This part carries one rotor of a 49 kg spraying drone out from its frame. Measure x outward along the arm from the rotor's axis.

- Root: a 45.3 mm socket from x −615 to −545, then a split collar of 45 mm bore to −513. The collar has an 8 mm key on each side, level with the axis, at −529.
- Rotor mount: two halves of 45 mm bore, with M5 cross bolts level with the axis at −22 and +44. The mount's end wall is at +54.
- Motor controller: it sits on top, and its 23.8 mm cable spout enters at −148.
- Hose: a grommet for a 16 mm hole leaves underneath at −33.4.
- Inside run two 5.5 mm leads, one 4 mm lead and a 12 mm hose.

Load: 230 N upward at x 0. Washed daily; cost matters more than the last 200 grams. Yearly need: 16,000.

At the socket's mouth the moment is 230 N × 0.545 m = 125 N m. The sockets fix 45 mm outside. With a 1.5 mm wall the section modulus is 2,157 mm³, so the stress is 58 MPa, far below the yield of 6061-T6. Carbon would be lighter, at about 0.16 kg less per arm, but cost rules here.

I saw drawn tube to 668 mm, from the socket's floor to 1 mm short of the mount's end wall. All holes are drilled in one jig, and the tube is anodised.

Key and bolt holes go straight through the sides, on the neutral axis for lift. The 24 mm spout hole has to be in the top wall, where bending is highest, but its inner edge is only 160 mm from the rotor. The moment there is 37 N m, and the cut section sees about 30 MPa before stress concentration. The 42 mm bore takes the hose and leads side by side.

The model, in CadQuery:

```python
"""Arm tube."""

import cadquery as cq

MOTOR_DIAGONAL = 1680
ROOT_FACE = 295
SOCKET_DEPTH = 70
KEY_D, KEY_AT = 8, 16
TUBE_D, TUBE_WALL, TUBE_END = 45, 1.5, 53
TUBE_START = ROOT_FACE - SOCKET_DEPTH - MOTOR_DIAGONAL / 2
LEAD_HOLE_X, LEAD_HOLE_D = -148, 24
HOSE_X = -33
TUBE_BOLTS, TUBE_BOLT_HOLE = [(-22, 0), (44, 0)], 5.1

TUBE_KEY = (TUBE_START + SOCKET_DEPTH + KEY_AT, 0)
TUBE_HOSE_AT, TUBE_HOSE_HOLE = (HOSE_X - 0.4, 0), 16

tube = (
    cq.Workplane("YZ", origin=(TUBE_START, 0, 0))
    .circle(TUBE_D / 2)
    .circle(TUBE_D / 2 - TUBE_WALL)
    .extrude(TUBE_END - TUBE_START)
)
bolt_holes = (
    cq.Workplane("XZ")
    .pushPoints(TUBE_BOLTS)
    .circle(TUBE_BOLT_HOLE / 2)
    .extrude(TUBE_D, both=True)
)
key_hole = cq.Workplane("XZ").moveTo(*TUBE_KEY).circle(KEY_D / 2).extrude(TUBE_D, both=True)
lead_hole = cq.Workplane("XY").moveTo(LEAD_HOLE_X, 0).circle(LEAD_HOLE_D / 2).extrude(TUBE_D)
hose_hole = cq.Workplane("XY").moveTo(*TUBE_HOSE_AT).circle(TUBE_HOSE_HOLE / 2).extrude(-TUBE_D)

result = tube.cut(bolt_holes).cut(key_hole).cut(lead_hole).cut(hose_hole)
```
